Staff open this lid daily to rinse a robot's dirty-water tank. It closes a round mouth of 154 mm in the top cover. Datum: the mouth's axis and the flat face round it.

- Seal: a foam ring, 152 to 176 mm in diameter, stuck under the lid; 8 mm thick, to be squeezed to 6.
- Hinge: a 3 mm leaf lies on the lid with its underside 16 mm above the datum face. Two 4.2 × 13 tapping screws, 89 mm from the axis and 12 mm to each side. The hinge's fixed half begins 109 mm from the axis.
- Catch, opposite the hinge: a magnet 97 mm from the axis, its face 4.5 mm up; a strike disc 16 mm wide and 1.5 thick is stuck under the lid.
- Suction of up to 14 kPa below.
- Dirty water and detergent. 300 a year.

Foam and strike both put the underside 6 mm above the cover, and the hinge puts the top at 16, so the rim is 10 mm thick. That is also the length of screw left below the hinge leaf.

The strike's outer edge lies 105 mm from the axis. This sets the diameter at 210 mm and leaves 4 mm to the hinge. The hinge's screw holes go right through, but they lie just outside the foam ring, so they can't leak.

Inside the rim the disc is only 6 mm thick. Over a free radius of 82 mm, 14 kPa bends it with 1.25 × 0.014 × 82² / 6² = 3.3 MPa, which is little for ABS.

The shape is round but for two holes, so at 300 a year it is turned from ABS plate, and no mould is needed.

The part in OpenSCAD (millimetres):

```openscad
// Hatch. The mouth's axis is z, and the hinge lies toward -x. z = 0 is the lid's underside, 6 mm above the datum face.

$fn = 360;

HATCH_D = 210;
HATCH_T = 10;

HINGE_X = -113;

HINGE_LEAF_HOLES = [for (v = [12, -12]) [HINGE_X + 24, v]];

eps = 0.01;

module holes(places, diameter, deep) {
    for (p = places)
        translate([p[0], p[1], -eps])
            cylinder(d = diameter, h = deep + 2 * eps);
}

module hatch() {
    r = HATCH_D / 2;
    difference() {
        rotate_extrude()
            polygon([
                [0, 0], [r, 0], [r, HATCH_T - 2], [r - 2, HATCH_T],
                [r - 28, HATCH_T], [r - 32, 6], [0, 6]
            ]);
        holes(HINGE_LEAF_HOLES, 3.4, HATCH_T);
    }
}

hatch();
```
